This part closes the nose, belly and tail of a cargo vehicle's hull, which carries a 38 kg battery on its floor and fords 250 mm of water; 200 are needed a year. With heights taken from the ground and lengths from the hull's middle, it fits between two side sheets whose inner faces are 596 mm apart and whose outline runs level at 180 mm out to 495 mm, slopes to 215 mm at 570 mm, and rises to 545 mm. The nose lets cooling air out behind a cover 360 x 150 mm, centred 425 mm high; the tail takes a 120 mm fan (screws on a 105 mm square, in M4 clinch nuts that take 5.4 mm holes; 55 mm right of centre, 427 mm high), two 22 mm panel units 108 and 158 mm left and 468 mm high, three 16 mm units (66 mm left, 420 high; 240 mm either side, 468 high), and the belly two drain nuts with 14.7 mm collars, 460 mm fore and aft.

Water is the main concern, so I make nose, belly and tail from one sheet. Three panels would put two cross seams below the water line. It is 2 mm S235, laser cut and folded four times: 25 degrees at each end of the belly and 65 degrees where the slopes meet nose and tail. The inside radius is 2 mm. The long edges stay straight in section, so the side sheets weld on along one continuous line.

Air leaves through twenty upright slots of 80 x 8 mm at a pitch of 14 mm, which leaves bars of 6 mm between them. Together they open 125 cm², more than the fan's 116 mm hole with its 106 cm², so the grille doesn't throttle it. Their lower ends lie at 385 mm, well above the ford. The panel holes have 0.5 mm of play. The drain holes are 14.8 mm, so the nuts' collars centre themselves.

CAD program (FreeCAD, mm):

```python
"""Hull pan. Nose, belly and tail in one sheet."""

import math
import FreeCAD as App
import Part
from FreeCAD import Vector

HULL_X, HULL_Y, BELLY_Z, HULL_TOP, HULL_T = 300, 570, 180, 545, 2
CHIN_Y, CHIN_Z = 495, 215
COVER_Z = 425
GRILLE, GRILLE_PITCH, GRILLE_SLOT = 20, 14, (80, 8)  # the cooling air leaves here, behind the nose cover
CONNECTOR_D = 16
PANEL_Z, ISOLATOR_X, CHARGE_X, RELEASE_X, PANEL_D, STOP_SOCKET = 468, 108, 158, 240, 22, (66, 420)  # on the tail
FAN, FAN_AT = (120, 38, 105), (-55, 427)  # side, depth and pitch of its screws; on the tail
DRAIN_Y = 460
CLINCH = {4: (5.4, 7.9, 2), 5: (6.4, 8.7, 2), 6: (8.7, 11, 4)}
WELD_NUTS = {8: (14, 6.5, 10.5, 0.9), 12: (19, 10, 14.8, 1.25)}  # DIN 929: flats, height, the hole that its collar takes, and the collar's height


def rounded(corners):
    """A face from (point, radius) corners; radius 0 leaves the corner sharp."""
    starts, ends, arcs = [], [], []
    for k, (p, r) in enumerate(corners):
        if r == 0:
            starts.append(p)
            ends.append(p)
            arcs.append(None)
            continue
        u = (corners[k - 1][0] - p).normalize()
        v = (corners[(k + 1) % len(corners)][0] - p).normalize()
        half = u.getAngle(v) / 2
        start, end = p + u * (r / math.tan(half)), p + v * (r / math.tan(half))
        middle = p + (u + v).normalize() * (r / math.sin(half) - r)
        starts.append(start)
        ends.append(end)
        arcs.append(Part.Arc(start, middle, end).toShape())
    edges = []
    for k, arc in enumerate(arcs):
        if arc:
            edges.append(arc)
        edges.append(Part.LineSegment(ends[k], starts[(k + 1) % len(corners)]).toShape())
    return Part.Face(Part.Wire(edges))


def folded(line, t, r):
    """The section of a folded sheet, in the YZ plane: the metal lies left of the line, t thick, with bends of inside radius r."""
    points = [Vector(0, y, z) for y, z in line]
    lefts = [Vector(0, a.z - b.z, b.y - a.y).normalize() for a, b in zip(points, points[1:])]
    bends = [(p, p + (a + b) * (t / (1 + a.dot(b))), a.cross(b).x > 0) for p, a, b in zip(points[1:], lefts, lefts[1:])]
    side = [(points[0], 0), *((p, r + t if turns_left else r) for p, _, turns_left in bends), (points[-1], 0)]
    other = [(points[0] + lefts[0] * t, 0), *((q, r if turns_left else r + t) for _, q, turns_left in bends), (points[-1] + lefts[-1] * t, 0)]
    return rounded(side + other[::-1])


def slot(x, y, z, length, width):
    """An upright slot through the sheet, centred on x and z, from y on."""
    r, h = width / 2, (length - width) / 2
    a, b = Vector(x + r, y, z - h), Vector(x + r, y, z + h)
    c, d = Vector(x - r, y, z + h), Vector(x - r, y, z - h)
    outline = Part.Wire([
        Part.LineSegment(a, b).toShape(),
        Part.Arc(b, Vector(x, y, z + h + r), c).toShape(),
        Part.LineSegment(c, d).toShape(),
        Part.Arc(d, Vector(x, y, z - h - r), a).toShape(),
    ])
    return Part.Face(outline).extrude(Vector(0, HULL_T, 0))


def holes(spots, d, axis):
    return [Part.makeCylinder(d / 2, HULL_T, Vector(*spot), axis) for spot in spots]


def ring_of(count, d, start=0):
    """Spots evenly spaced on a circle of diameter d."""
    return [(d / 2 * math.cos(a), d / 2 * math.sin(a)) for a in (math.radians(start + 360 * k / count) for k in range(count))]


def fan_holes(size):
    return ring_of(4, size[2] * math.sqrt(2), 45)


HULL_LINE = [(-HULL_Y, HULL_TOP), (-HULL_Y, CHIN_Z), (-CHIN_Y, BELLY_Z), (CHIN_Y, BELLY_Z), (HULL_Y, CHIN_Z), (HULL_Y, HULL_TOP)]

section = folded(HULL_LINE, HULL_T, HULL_T)
section.translate(Vector(HULL_T - HULL_X, 0, 0))
pan = section.extrude(Vector(2 * (HULL_X - HULL_T), 0, 0))

nose, tail = -HULL_Y, HULL_Y - HULL_T
along_y, along_z = Vector(0, 1, 0), Vector(0, 0, 1)

cuts = [slot((k - (GRILLE - 1) / 2) * GRILLE_PITCH, nose, COVER_Z, *GRILLE_SLOT) for k in range(GRILLE)]

cuts += holes([(x, tail, PANEL_Z) for x in (ISOLATOR_X, CHARGE_X)], PANEL_D + 0.5, along_y)
cuts += holes([(x, tail, z) for x, z in (STOP_SOCKET, (-RELEASE_X, PANEL_Z), (RELEASE_X, PANEL_Z))], CONNECTOR_D + 0.5, along_y)
cuts += holes([(FAN_AT[0], tail, FAN_AT[1])], FAN[0] - 4, along_y)
cuts += holes([(FAN_AT[0] + x, tail, FAN_AT[1] + z) for x, z in fan_holes(FAN)], CLINCH[4][0], along_y)

cuts += holes([(0, -DRAIN_Y, BELLY_Z), (0, DRAIN_Y, BELLY_Z)], WELD_NUTS[12][2], along_z)

result = pan.cut(cuts)
Part.show(result)
```
